A signal lamp shows that the small oven on a fibre splicer is on. The lamp, a 3 mm LED, sits in a hole in the oven's flat front wall and needs a red cover that spreads its light into a visible mark.

- The LED's centre is the datum; its hole is 3.15 mm wide.
- The wall has one pilot hole for a 2.2 mm thread-forming screw, 10.5 mm to one side at the same height. The screw's head is 4.2 mm.
- The oven's lid closes 5.5 mm above the datum.
- The heated trough inside reaches 200 °C, but stands behind the wall and doesn't touch this part.
- Volume is 3,000 a year, and the part carries no load beyond a wiping hand.

With a flat wall to sit on and no load, a flat plate is enough. It is milled from 1 mm red polycarbonate sheet of a light-diffusing grade, since clear sheet would not scatter the LED's light to the sides. That needs no mould, which would be hard to pay for on so small a part at 3,000 a year.

The window's face is 14 × 7.4 mm, centred on the LED. Light reaches it only through the 3.15 mm hole, and 1 mm of plastic widens that to a spot about 5 mm across; the rest of the face stays nearly dark. Its upper edge is 3.7 mm above the datum, so the lid closes 1.8 mm clear of it.

A tongue 4 mm wide reaches sideways to the screw and keeps the screw head off this face. The hole is 2.3 mm, with about 1 mm of plastic beyond it. Corners are rounded by 0.6 mm so that they don't start cracks or catch a cloth.

One screw holds the plate, so only friction stops it turning; a wiping hand shouldn't overcome that. The wall's temperature at this spot has to be measured, since polycarbonate softens at about 140 °C.

CAD program (CadQuery, mm):

```python
"""Heater window."""

import cadquery as cq

WINDOW_T = 1
WINDOW_R = 0.6
WINDOW_SCREW = 10.5
WINDOW_HOLE = 2.3

WINDOW = [(-7, -3.7), (7, -3.7), (7, -2), (WINDOW_SCREW + 2.2, -2), (WINDOW_SCREW + 2.2, 2), (7, 2), (7, 3.7), (-7, 3.7)]

result = (
    cq.Workplane("XY")
    .polyline(WINDOW)
    .close()
    .extrude(WINDOW_T)
    .edges("|Z")
    .fillet(WINDOW_R)
    .faces(">Z")
    .workplane(origin=(WINDOW_SCREW, 0, WINDOW_T))
    .hole(WINDOW_HOLE)
)
```
